This is the intermediate shaft of a two-stage belt reduction in a desktop robot. A large wheel drives it, and it drives the next belt through 18 teeth of AT3 profile.

All positions run outward from the front bearing's outer face:
- two 6900 bearings, bore 10 mm, at −26 to −20 and −6 to 0
- a loose sleeve between their inner rings, bore 10.1 mm, from −20 to −6
- a loose belt guide, bore 10.1 mm, from 0 to 7.5
- the driven belt, 16 mm wide, from 8 to 24
- the large wheel's hub, bore 10 mm with a 3 mm keyway, from 24.5 to 37

The belts pull 286 N at 16 mm and 84 N at 35.5 mm, and the peak torque is 2.7 N m. Everything on the shaft must be clamped without play, and the wheel has to come off for belt changes. 4,500 a year.

Bending is worst at the front bearing: 286 × 19 + 84 × 38.5 = 8,700 N mm. On a 10 mm shaft that is 88 MPa, turning with every revolution, so I choose C45 steel.

The teeth are cut on the shaft itself. Their root is 14.8 mm across, and a separate pulley with a keyway would have only 1 mm of metal left over the key. The toothed part is 17 mm wide for the 16 mm belt. Its two ends are the shoulders for belt guide and wheel.

Each end has an M4 thread and stops 0.2 mm inside the part it holds, so the end washers press on bearing and wheel rather than on the shaft. A 3 × 10 mm key takes the torque: 544 N on its side, about 65 MPa in the hub.

The shaft is turned, hobbed and keyseated, and both 10 mm seats are then ground.

The model, in build123d:

```python
"""Pinion shaft."""

import math
from collections import namedtuple
from functools import cache
from build123d import *

def polar(radius, angle, about=(0, 0)):
    return (about[0] + radius * math.cos(math.radians(angle)), about[1] + radius * math.sin(math.radians(angle)))


PITCH = {2: 0.4, 2.5: 0.45, 3: 0.5, 4: 0.7, 5: 0.8, 6: 1, 8: 1.25, 10: 1, 12: 1}  # ISO 261; fine from 10
BEARINGS = {684: (4, 9, 4), 695: (5, 13, 4), 688: (8, 16, 5), 6900: (10, 22, 6), 6801: (12, 21, 5), 6803: (17, 26, 5), 6005: (25, 47, 12)}
LEAD = 0.3
BELT_PITCH = 3
CORD = 0.205
GROOVE_ROOT = 1.5
GROOVE_DEPTH = 1
GROOVE_FLANK = 25
HOB = 0.9  # the module that comes nearest; shift and backlash bring its grooves within 0.06 of the profile
PINION_TEETH = 18
SECOND_BELT_W = 16
SECOND_H = 38.5
SECOND_W = SECOND_BELT_W + 1
SECOND_TOP = SECOND_H + SECOND_W
CARTRIDGE_BEARINGS = (5, 25)
FIRST_WEB = 68
FIRST_KEY = (3, 1.8)
KEY_L = 10
FIRST_KEY_H = 61.5


def wrap(*circles):
    """The face inside a band laid counter-clockwise round circles (x, y, r); r < 0 is a hollow, no r a sharp corner."""
    circles = [(*c, 0)[:3] for c in circles]
    spans = []
    for (x0, y0, r0), (x1, y1, r1) in zip(circles, circles[1:] + circles[:1]):
        lean = (r0 - r1) / math.hypot(x1 - x0, y1 - y0)
        out = math.degrees(math.atan2(y1 - y0, x1 - x0) - math.acos(lean if abs(lean) < 1 - 1e-9 else math.copysign(1, lean)))
        spans.append((polar(r0, out, (x0, y0)), polar(r1, out, (x1, y1)), out))
    edges = []
    for (x, y, r), (_, come, first), (go, reach, last) in zip(circles, spans[-1:] + spans, spans):
        sweep = (last - first) % 360 if r > 0 else -((first - last) % 360)
        if r and math.dist(come, go) > 1e-4:
            edges.append(Edge.make_three_point_arc(come, polar(r, first + sweep / 2, (x, y)), go))
        if math.dist(go, reach) > 1e-4:
            edges.append(Edge.make_line(go, reach))
    return Face(Wire(edges))


def disc(d, at=(0, 0)):
    return Face(Wire.make_circle(d / 2, Plane(origin=at)))


def slot(width, run, at=(0, 0), angle=0):
    return wrap((*polar(-run / 2, angle, at), width / 2), (*polar(run / 2, angle, at), width / 2))


def pad(faces, start, end, plane=Plane.XY, mode=Mode.ADD):
    """Extrudes faces between two heights over a plane."""
    faces = faces if isinstance(faces, list) else [faces]
    extrude([plane.offset(start).location * face for face in faces], end - start, dir=plane.z_dir, mode=mode)


def pocket(faces, start, end, plane=Plane.XY):
    pad(faces, start, end, plane, Mode.SUBTRACT)


def spin(points, mode=Mode.ADD):
    """Revolves a half section of (diameter, height) points about z."""
    revolve(Face(Wire.make_polygon([(d / 2, 0, z) for d, z in points])), Axis.Z, mode=mode)


def steps(start, *lands, lead=LEAD):
    """Half-section points of a shaft from start through lands (diameter, end), with its outer corners chamfered."""
    points = []
    for k, (d, end) in enumerate(lands):
        first, last = k == 0 or lands[k - 1][0] < d - 2.5 * lead, k == len(lands) - 1 or lands[k + 1][0] < d - 2.5 * lead
        points += [(d - 2 * lead, start), (d, start + lead)] if first and lead else [(d, start)]
        points += [(d, end - lead), (d - 2 * lead, end)] if last and lead else [(d, end)]
        start = end
    return points


def shaft(start, *lands, lead=LEAD):
    spin([(0, start), *steps(start, *lands, lead=lead), (0, lands[-1][1])])


Drilling = namedtuple("Drilling", "at along kind d depth reach sink seat")
POINT = 0.3  # a drill's point, in diameters


def holes(piece, points, start, end, d, kind="drill", sink=0, seat=None, blind=False, plane=Plane.XY):
    """Drilled, reamed or tapped holes from height start to end; sink: countersink diameter; seat: counterbore (diameter, depth)."""
    depth, along = abs(end - start), plane.z_dir * math.copysign(1, end - start)
    core = d - PITCH[d] if kind == "tap" else d - 0.2 if kind == "ream" else d
    reach = depth + (2 * PITCH[d] if kind == "tap" else 0.6 if kind == "ream" else 0) if blind else None
    mouth = [(sink, 0), (d, (sink - d) / 2)] if sink else [(seat[0], 0), seat, (d, seat[1])] if seat else [(d, 0)]
    foot = [(d, depth), *([(core, depth), (core, reach)] if reach > depth else []), (0, reach + POINT * core)] if blind else [(d, depth), (0, depth)]
    cutter = Solid.revolve(Face(Wire.make_polygon([(0, 0, 0), *[(a / 2, 0, z) for a, z in mouth + foot]])), 360, Axis.Z)
    places = [plane.from_local_coords((x, y, start)) for x, y in points]
    add([Plane(at, z_dir=along).location * cutter for at in places], mode=Mode.SUBTRACT)
    piece.drillings = getattr(piece, "drillings", []) + [Drilling(tuple(at), tuple(along), kind, d, depth, reach, sink, seat) for at in places]


def done(piece):
    """The built solid, with the list of its holes for the shop."""
    solid = piece.part
    solid.drillings = getattr(piece, "drillings", [])
    return solid


def tip_radius(teeth):
    return teeth * BELT_PITCH / (2 * math.pi) - CORD


def hob_blank(teeth):
    """The diameter that is hobbed; the tips are then turned to size."""
    return round(2 * (tip_radius(teeth) - GROOVE_DEPTH + 2.25 * HOB), 2)


def toothed(teeth):
    """The section of a pulley for AT3 belts; the edges of its teeth are rounded by tumbling."""
    tip, low, high = tip_radius(teeth), GROOVE_ROOT / 2, GROOVE_ROOT / 2 + GROOVE_DEPTH * math.tan(math.radians(GROOVE_FLANK))
    root, edges = tip - GROOVE_DEPTH, []
    at_root, at_tip = math.degrees(math.asin(low / root)), math.degrees(math.asin(high / tip))
    for k in range(teeth):
        mid, after = 360 * k / teeth, 360 * (k + 1) / teeth
        corners = [polar(tip, mid - at_tip), polar(root, mid - at_root), polar(root, mid + at_root), polar(tip, mid + at_tip)]
        edges += [Edge.make_line(a, b) for a, b in zip(corners, corners[1:])]
        edges.append(Edge.make_three_point_arc(corners[-1], polar(tip, (mid + after) / 2), polar(tip, after - at_tip)))
    return Face(Wire(edges))


def keyseat(seat, key, at):
    pocket(slot(key[0], KEY_L - key[0], (0, at), 90), seat / 2 - key[1], seat / 2 + 1, Plane.YZ)


def rim(teeth, start, end, blank):
    pad(disc(hob_blank(teeth)) if blank else toothed(teeth), start, end)


@cache
def make_pinion_shaft(blank=False):
    """The intermediate shaft, with the second stage's small pulley cut on it. It lies along z, outward up, with the front bearing's outer face at z = 31."""
    seat, low, top = BEARINGS[6900][0], CARTRIDGE_BEARINGS[0] + 0.2, FIRST_WEB - 0.2
    with BuildPart() as p:
        shaft(low, (seat, top))
        rim(PINION_TEETH, SECOND_H, SECOND_TOP, blank)
        holes(p, [(0, 0)], low, low + 9, 4, "tap", blind=True)
        holes(p, [(0, 0)], top, top - 9, 4, "tap", blind=True)
        if not blank:
            keyseat(seat, FIRST_KEY, FIRST_KEY_H)
    return done(p)


result = make_pinion_shaft()
```
